Design the armour plate for the cheek of a toy spider's head. One sits on each side, 400,000 a year in all, and I would like one mould to serve both. Datum: x from the middle of the cheek, y from the head's centre plane, z from the floor, in mm.

The plate lies on two flat faces of the head. The plane of the lower one runs from y 32.2 at z 56.7 to y 40.2 at z 35, that of the upper one from y 31.4 at z 57 back to y 23 at z 67.4; they meet at y 32.7, z 55.4. Toward the front of the head, from 4 to 11 off the middle of the cheek, a land stands out of the upper face just below z 57, by up to 0.5 along y. Two holes of 2.55 diameter enter the lower face along y, at x ±5.5 and z 48, and are free down to y 31.6. Keep within x ±15 and z 34 to 66, and stand out no more than 4. The plate is decoration only, but children pick at edges, so it must stay on.

One mould for both sides means a plate that is symmetric about x = 0; turned half round about the upright axis, it fits the other cheek. I make it a pentagon, 28 mm wide and 20 mm high, moulded in black ABS.

It stands out 3 mm, and its sides slope in to 82 % of the base, so that fingers find little to grip. A recess 1.1 mm deep gives the front its frame. Behind it I core the back by 0.8 mm, which leaves a floor of about 1 mm, so there is no thick middle to sink.

A tab about 1.2 mm thick folds over the edge onto the upper face. At z 57 it reaches 3.7 mm to each side, so it passes the land, which starts at 4 mm; a tab that reached 5 mm would be held up to 0.5 mm off. Beside the tab the plate's top edge ends at z 55.4, at the head's own edge. At z 56.2 it would overhang that edge by 0.8 mm and leave a slit of up to 0.3 mm to pick at. The tab starts lower, at z 54, so that it is well rooted in the plate. Two 2.4 mm pegs sit in the holes with cement. With two of them the plate cannot turn while the cement sets. The mould parts along the two faces that lie on the head, so the parting line is hidden in the joint.

The part in FreeCAD (millimetres):

```python
"""Cheek plate."""

import FreeCAD as App
import Part
from FreeCAD import Vector

PEG_D = 2.4
CHEEK_X = 146
CHEEK_FACE = [(135, 32.2, 56.7), (157, 32.2, 56.7), (146, 40.2, 35)]
TEMPLE = [(135, 31.4, 57), (157, 31.4, 57), (146, 23, 67.4)]
CHEEK = [(-10.9, 55.4), (10.9, 55.4), (14, 46.5), (0, 35), (-14, 46.5)]  # (distance from CHEEK_X, z); its top ends at the head's edge
CHEEK_RISE = 3
CHEEK_TAB = [(3.8, 54), (3.4, 65)]  # passes the head's land, which starts 4 from CHEEK_X
CHEEK_PEG_DX, CHEEK_PEG_Z = 5.5, 48


def gem(lower, upper):
    """A faceted body between two outlines with matching corners."""
    outlines = [lower, upper]
    for i in range(len(lower)):
        j = (i + 1) % len(lower)
        outlines.append([lower[i], lower[j], upper[j], upper[i]])
    faces = [Part.Face(Part.makePolygon([*points, points[0]])) for points in outlines]
    return Part.Solid(Part.Shell(faces))


def scaled(points, f, lift=0):
    """The outline scaled about its middle and lifted along y."""
    middle = sum(points, Vector()) * (1 / len(points))
    return [middle + (p - middle) * f + Vector(0, lift, 0) for p in points]


def cheek_pegs(d):
    return [Part.makeCylinder(d / 2, 5.2, Vector(way * CHEEK_PEG_DX, 31.6, CHEEK_PEG_Z), Vector(0, 1, 0))
            for way in (1, -1)]


def on_plane(corners, points):
    """The (x, z) points carried along y onto the plane through three corners."""
    a, b, c = [Vector(x - CHEEK_X, y, z) for x, y, z in corners]
    n = (b - a).cross(c - a)
    return [Vector(x, a.y - (n.x * (x - a.x) + n.z * (z - a.z)) / n.y, z) for x, z in points]


base = on_plane(CHEEK_FACE, CHEEK)
tab = on_plane(TEMPLE, CHEEK_TAB + [(-w, z) for w, z in reversed(CHEEK_TAB)])

plate = gem(base, scaled(base, 0.82, CHEEK_RISE))
plate = plate.cut(gem(scaled(base, 0.74, CHEEK_RISE + 0.1), scaled(base, 0.58, CHEEK_RISE - 1.1)))
plate = plate.cut(gem(scaled(base, 0.78, -0.1), scaled(base, 0.73, 0.8)))  # cored from behind
plate = plate.fuse(gem(tab, scaled(tab, 0.86, 1.6)))
plate = plate.multiFuse(cheek_pegs(PEG_D))

result = plate.removeSplitter()
Part.show(result)
```
